A rock breaker's pedestal is bolted to the top of a low support frame. This part is the frame's top. Positions are from the arm's swing axis, x to the rear and y to the side, in mm.

- The pedestal's flat base lies on it, with M30 bolts at y = ±425, seven a side from x = 190 at a pitch of 169, and at x = 190, y = ±190 and ±305.
- Below it stand four walls, 20 thick, whose outer faces lie at x = 230 and 1,140 and at y = ±380. Nuts go on from below, outside them.
- The pedestal's hand and drain opening, x = 390 to 1,010 and y = ±260, stays free.
- A pin of 90 comes up along the swing axis, so x below 60 stays free.
- Tipping moment: 200 kN·m, forward or sideways.
- Outdoors, in rock dust. 60 a year.

The plate spreads eighteen bolts onto four walls. When the arm tips forward about the front row, the rearmost bolts pull hardest: 200 kN·m x 1,014 mm / 5.2 million mm² = 39 kN each. They stand 78 mm out from the walls' corners. Bent there across about 278 mm, a 40 mm plate sees 41 MPa. Mild steel S235 is enough.

It is cut by plasma to 1,080 x 930 mm, which leaves 40 mm from the side bolts to the edge. The holes are drilled 33 mm, for some play over so long a pattern. The opening of 820 x 670 mm clears the pedestal's hand opening all round, and stops 25 mm inside the walls, so that they can be welded from within too. Its corners have a radius of 40 mm. The front edge at x = 160 stays well clear of the pin's way in.

The part in CadQuery (millimetres):

```python
"""Frame plate."""

import cadquery as cq

LUG = 40
FRAME_REAR = 1140
FRAME_OPENING = (820, 670)
BASE_FRONT = 160
BASE_REAR = 1240
BASE_HALF = 465
FRONT_X = 230
BOLT_X, BOLT_Y, BOLT_PITCH, BASE_HOLE = 190, 425, 169, 33
BASE_BOLTS = [(BOLT_X + k * BOLT_PITCH, side * BOLT_Y) for side in (-1, 1) for k in range(7)] + [(BOLT_X, y) for y in (-305, -190, 190, 305)]


window = (
    cq.Workplane("XY")
    .center((FRONT_X + FRAME_REAR) / 2, 0)
    .rect(*FRAME_OPENING)
    .extrude(LUG)
    .edges("|Z")
    .fillet(40)
)

result = (
    cq.Workplane("XY")
    .center((BASE_FRONT + BASE_REAR) / 2, 0)
    .rect(BASE_REAR - BASE_FRONT, 2 * BASE_HALF)
    .extrude(LUG)
    .cut(window)
    .faces(">Z")
    .workplane(origin=(0, 0, 0))
    .pushPoints(BASE_BOLTS)
    .hole(BASE_HOLE)
)
```
